Datum: x ahead of the drive axle, y from the robot's centreline.

- The plate ties two swing arms into one rocker and carries both front casters.
- Arms: 22 mm wide noses at y = ±131 rest on top, each with M6 threads at x = 106 and 124.
- Casters: M10 stems at (139, ±70), with 32 mm heads bearing from below.
- A spring pushes up with 46 N round each screw at x = 124.
- The rocker pitches 4 degrees each way about a line at x = 80, 22 mm above the plate's underside.
- Keep clear of the battery shelf, which ends at x = 88, of the arms' two pivot blocks, which end at x = 94 and stand from y = 109 to 153 on each side, and of two 12 mm posts at (125, ±13). The posts hold a plate 64 mm wide that starts at x = 118.
- Worst load: 281 N in braking, all on one caster.
- Indoors, near wet floors. 100 a year.

The plate has to join four fixed points while passing through a narrow gap in the middle. A flat steel blank does that with one laser cut and no bends.

The back edge runs straight at x = 97, 9 mm clear of the shelf and 3 mm clear of the pivot blocks. Between the casters the plate narrows to a bridge 18 mm wide, ending at x = 115. That leaves 3 mm to the plate on the posts, while pitching moves the plate only about 1.5 mm lengthwise.

The bridge sets the thickness. With 281 N on one caster and the arms as supports, the moment at its end is 11 N m. At 6 mm the section modulus is 108 mm³, so bending gives about 102 MPa against a yield of 235, which leaves room for twisting.

Round each caster the plate widens to 18 mm beyond the stem's centre, enough for the 32 mm head. Holes of 6.6 and 10.5 mm give the screws and stems play for lining up. The corners are rounded by 6 mm, and zinc resists the wet.

The part in build123d (millimetres):

```python
"""Rocker plate. Screwed under the noses of both arms, it carries the front casters; its bridge passes between the battery and the front posts, and twists by half a degree at most."""

from build123d import *

FRONT_CASTER = (139, 70)
CASTER_STEM = 10
ARM_Y = 131
ARM_W = 22
ROCKER_T = 6
ROCKER_SCREW_X = (106, 124)
ROCKER_EDGE, ROCKER_BOSS, BRIDGE_W, BRIDGE_HALF = 9, 18, 18, 38
CLEAR = {3: 3.4, 4: 4.5, 5: 5.5, 6: 6.6, 10: 10.5}
UP = (0, 0, 1)
AHEAD = (1, 0, 0)
LEFT = (0, 1, 0)
HANGS = (Align.CENTER, Align.CENTER, Align.MAX)
SIDES = (1, -1)


def both(*places):
    return [(x, side * y) for x, y in places for side in SIDES]


def on(z, places):
    return [(x, y, z) for x, y in places]


def at(point, way=UP, x=None):
    """The place at a point whose Z points that way."""
    return Plane(point, x_dir=x or (LEFT if abs(way[0]) > 0.9 else AHEAD), z_dir=way).location


def holes(points, way, d, depth):
    """Plain holes into the face that looks that way."""
    with Locations(*[at(p, way) for p in points]):
        Cylinder(d / 2, depth, align=HANGS, mode=Mode.SUBTRACT)


def outline(plane, points, radius=0):
    with BuildSketch(plane) as sketch:
        Polygon(*points, align=None)
        if radius:
            fillet(sketch.vertices(), radius)
    return sketch.sketch


ROCKER_SCREWS = [(x, side * ARM_Y) for side in SIDES for x in ROCKER_SCREW_X]

(x, y), back, end = FRONT_CASTER, ROCKER_SCREW_X[0] - ROCKER_EDGE, ARM_Y + ARM_W / 2
half = [(back + BRIDGE_W, BRIDGE_HALF), (x + ROCKER_BOSS, y - ROCKER_BOSS), (x + ROCKER_BOSS, y + ROCKER_BOSS), (ROCKER_SCREW_X[1] + ROCKER_EDGE, end), (back, end)]
with BuildPart() as part:
    extrude(outline(Plane.XY, half + [(u, -v) for u, v in half[::-1]], 6), ROCKER_T)
    holes(on(ROCKER_T, ROCKER_SCREWS), UP, CLEAR[6], ROCKER_T)
    holes(on(ROCKER_T, both(FRONT_CASTER)), UP, CLEAR[CASTER_STEM], ROCKER_T)

result = part.part
```
